Design the moving part of a self-closing air valve. A robot's 12 mm probe pushes it down to let air into a tool, and a spring returns it. Depths are from the valve's mouth, in mm.
- Throat: 12 bore, 6 long, chamfered to 13 at its lower end, opening into an 18 bore.
- An O-ring in the throat, 3 down, 11.5 inside when free, seals on this part when shut. The part's top is then level with the mouth.
- Spring: 12 outside, 9.6 inside, bearing upward on the part at 7.5 down; 21 N shut, 41 N open.
- A fixed post, 4.92 across, rises from a stop at 30 down to 15 down and must guide the part throughout.
- Travel: the probe pushes 9.5; the stop must act at 10.
- Leave 50 mm² for air round the part.
- 6.9 bar, moist air.
- 800 a year.

Moist air and a sliding seal ask for a smooth part that does not rust. I turn it from 303 stainless, which cuts freely, and passivate it.

The head is 11.92 in the 12 mm throat. Its top millimetre tapers to 11.3, smaller than the free O-ring, so on the way back up it enters the ring without cutting it. A flange 15 across and 1.5 thick stops under the throat and takes the spring on its lower side. In the 18 bore it leaves a ring of 78 mm².

Below it a sleeve of 8.5 runs inside the spring. The whole is 20 long, so it meets the stop after exactly 10 mm. A 5 mm hole, 16 deep from below, slides on the post: 5 mm of overlap when shut and 15 when open. That hole would trap air like a pump, so a 1.5 mm cross hole 5 below the top vents it. It lies below the O-ring, so it opens no leak.

CAD program (OpenSCAD, mm):

```openscad
// Poppet.

$fn = 96;

HEIGHT = 50;
STEP = 8.5;
AIR_H = HEIGHT - STEP;
SEAT_D = 12;
SEAT_L = 6;
STROKE = 10;
// poppet
NOSE_D = 11.3;
NOSE_L = 1;
FLANGE_D = 15;
FLANGE_T = 1.5;
SLEEVE_D = 8.5;
VENT_D = 1.5;
VENT_Z = -5;
CLIP_T = 1;
CLIP_Z = 2;
GUIDE_H = 7;
BOSS_H = 1.5;
POST_D = 5;
POST_H = 15;
GUIDE_Z = CLIP_Z + CLIP_T - AIR_H;
POPPET_H = -GUIDE_Z - GUIDE_H - BOSS_H - STROKE;
SLIDE = 0.08;  // running clearance
eps = 0.01;

// A solid of revolution from [diameter, z] corners.
module turned(profile) {
    rotate_extrude()
        polygon([for (p = profile) [p[0] / 2, p[1]]]);
}

// A blind hole down from z = 0, with the point of a 140 degree drill.
module drilled(d, depth) {
    turned([[0, eps], [d, eps], [d, -depth], [0, -depth - d / 2 * tan(20)]]);
}

head = SEAT_D - SLIDE;
under = -SEAT_L - FLANGE_T;

difference() {
    turned([[0, 0], [NOSE_D, 0], [head, -NOSE_L], [head, -SEAT_L],
            [FLANGE_D, -SEAT_L], [FLANGE_D, under], [SLEEVE_D, under],
            [SLEEVE_D, -POPPET_H], [0, -POPPET_H]]);
    translate([0, 0, -POPPET_H])
        rotate([180, 0, 0])
            drilled(POST_D, POST_H + 1);
    translate([0, 0, VENT_Z])
        rotate([90, 0, 90])
            cylinder(d = VENT_D, h = FLANGE_D + 2, center = true);
}
```
